A 1500 rpm motor drives a laboratory shaker through a 4 mm round belt. This pulley sits on the driven crank, which must reach 300 rpm with about 10% in hand. It also carries the balance weight.

The origin is the crank's axis at the top of its flange; x points to the crank pin, z up.

- The flange is 34 mm across and 14 mm deep, with M4 threads at (−9, ±7). A 16 mm neck rises from it at x 8.
- The belt runs at z −3. On the motor's pulley its centreline is 34 mm across. Tension is 30 N.
- The weight's flat top lies at z −10, with M6 threads at (−45, ±32). It has 144 kg mm of unbalance and must always stand opposite the pin.
- A bearing cup, 55 mm across and centred on the pin, passes over the flange at z 8.

Yearly need: 800.

The ratio sets the diameter. A groove 150 mm across its root puts the belt's centre at 154 mm, and 154/34 = 4.5 gives 331 rpm from the motor's 1500. The groove is round-bottomed, 5 mm wide and 3 mm deep, in a rim 14 mm wide.

I turn it from aluminium bar, with the rim and the centring bore in one chucking so that the groove runs true.

The bore, 34.1 mm across and 10 mm deep, drops the pulley over the crank's flange. Only a 4 mm web lies on top, and with 2.2 mm screw heads it ends at z 6.2, under the cup at 8. Set on top of the flange, the 14 mm thick pulley would strike the cup.

A 16.5 mm hole, 8 mm off centre, passes the neck. The pulley therefore fits in one position only, and the weight stays opposite the pin. At 300 rpm the weight pulls 0.144 kg m × 31.4² = 142 N, taken by two M6 screws through 6.6 mm holes.

The model, in CadQuery:

```python
"""Pulley. Its z 0 is its underside, 10 mm below the top of the crank's flange.

COLLAR_TOP and PULLEY_LOW are heights above the underside of the drive's casting.
"""

import cadquery as cq

THROW = 8
COLLAR_D = 34
NECK_HOLE = 16.5
COLLAR_TOP = 56
COLLAR_SCREWS = ((-9, -7), (-9, 7))
PULLEY_D = 150
PULLEY_LOW = 46
PULLEY_H = 14
RIM = 3
GROOVE_W = 5
REGISTER = (COLLAR_D + 0.1, COLLAR_TOP - PULLEY_LOW)
WEIGHT_SCREWS = ((-45, -32), (-45, 32))


def sheave(d):
    """A disc with a round-bottomed groove for the belt, d across its root."""
    root, rim = d / 2, d / 2 + RIM
    middle, half = PULLEY_H / 2, GROOVE_W / 2
    return (
        cq.Workplane("XZ")
        .moveTo(0, 0)
        .lineTo(rim, 0)
        .lineTo(rim, middle - half)
        .lineTo(root + half, middle - half)
        .threePointArc((root, middle), (root + half, middle + half))
        .lineTo(rim, middle + half)
        .lineTo(rim, PULLEY_H)
        .lineTo(0, PULLEY_H)
        .close()
        .revolve(360, (0, 0, 0), (0, 1, 0))
    )


pulley = (
    sheave(PULLEY_D)
    .copyWorkplane(cq.Workplane("XY"))
    .pushPoints([(0, 0)])
    .circle(REGISTER[0] / 2)
    .cutBlind(REGISTER[1])
    .pushPoints([(THROW, 0)])
    .circle(NECK_HOLE / 2)
    .cutBlind(PULLEY_H)  # keys it to the crank pin, so that the weight stays opposite
    .pushPoints(COLLAR_SCREWS)
    .circle(4.5 / 2)
    .cutBlind(PULLEY_H)
    .pushPoints(WEIGHT_SCREWS)
    .circle(6.6 / 2)
    .cutBlind(PULLEY_H)
)

result = pulley
```
